A geared servo turns the drive wheel of an automatic truck through one pair of spur gears. Design the small gear on the servo's shaft. Heights are from the lower face of the large gear.
- Large gear: 84 teeth, module 3, 20°, 25 mm wide, teeth thinned by 0.15 mm. Ratio 4:1.
- Centre distance 157.5 mm, which may be off by 0.22 mm.
- Torque on the large gear: 170 N·m, 250 N·m at peaks, in both directions.
- The shaft hangs down from above: 20 mm, ending at −1.4 mm, with a 6 mm key from 2.6 to 34.6 mm.
- A plate closes the space above at 43 mm.
- It must not slip down the shaft, and must come off with hand tools.
- 100 a year; greased, indoors.

The ratio and the centre distance leave 21 teeth of module 3, on a pitch circle of 63 mm. At the peak the teeth carry 250 N·m / 126 mm = 2.0 kN. Over 25 mm of width that is about 80 MPa at the root, light work for 42CrMo4, which is chosen for wear as the steering reverses all day.

The teeth are 27 mm wide, 1 mm more than the gear on each side, so a small error in height costs no contact. They are thinned by 0.15 mm too. Together that is 0.30 mm of play, and a centre distance 0.22 mm short uses up only 0.16 of it.

A 40 mm hub brings the length to 41 mm. It covers the whole key, and its M6 set screw, a quarter turn from the keyway, holds the pinion up on the shaft. The blank is turned, hobbed, then broached and tapped.

The model, in CadQuery:

```python
"""Steering pinion. Its lower face is z = 0, which lies 1 mm below the large gear's lower face."""

import math
import cadquery as cq

MODULE = 3
PINION_TEETH = 21
BACKLASH = 0.15
PINION_W = 27
PINION_L = 41


def gear_outline(teeth):
    """Involute teeth of 20 degrees, the first on +x."""
    pitch, pressure = MODULE * teeth / 2, math.radians(20)
    base, tip, root = pitch * math.cos(pressure), pitch + MODULE, pitch - 1.25 * MODULE
    involute = lambda a: math.tan(a) - a
    half = lambda r: (math.pi * MODULE / 2 - BACKLASH) / (2 * pitch) + involute(pressure) - involute(math.acos(min(1, base / r)))
    at = lambda r, a: (r * math.cos(a), r * math.sin(a))
    low, step = max(base, root), 2 * math.pi / teeth
    middle = (low + tip) / 2
    wire = cq.Workplane("XY").moveTo(*at(root, -half(low)))
    for k in range(teeth):
        a = k * step
        if low > root:
            wire = wire.lineTo(*at(low, a - half(low)))
        wire = (
            wire.threePointArc(at(middle, a - half(middle)), at(tip, a - half(tip)))
            .threePointArc(at(tip, a), at(tip, a + half(tip)))
            .threePointArc(at(middle, a + half(middle)), at(low, a + half(low)))
        )
        if low > root:
            wire = wire.lineTo(*at(root, a + half(low)))
        wire = wire.threePointArc(at(root, a + step / 2), at(root, a + step - half(low)))
    return wire.close()


SET_SCREW_Z = (PINION_W + PINION_L) / 2
KEYWAYS = {10: (3, 1.4), 20: (6, 2.8)}  # DIN 6885: width and depth for each bore
bore = 20

key, depth = KEYWAYS[bore]
hub = (
    cq.Workplane("XY", origin=(0, 0, PINION_W))
    .circle(40 / 2)
    .extrude(PINION_L - PINION_W)
    .faces(">Z")
    .edges()
    .chamfer(1)
)
keyway = cq.Workplane("XY").box(bore / 2 + depth, key, PINION_L, centered=(False, True, False))
set_screw = cq.Workplane("XZ").center(0, SET_SCREW_Z).circle(6 / 2).extrude(21)

pinion = (
    gear_outline(PINION_TEETH)
    .extrude(PINION_W)
    .union(hub)
    .cut(cq.Workplane("XY").circle(bore / 2).extrude(PINION_L))
    .cut(keyway)
    .cut(set_screw)
)

result = pinion
```
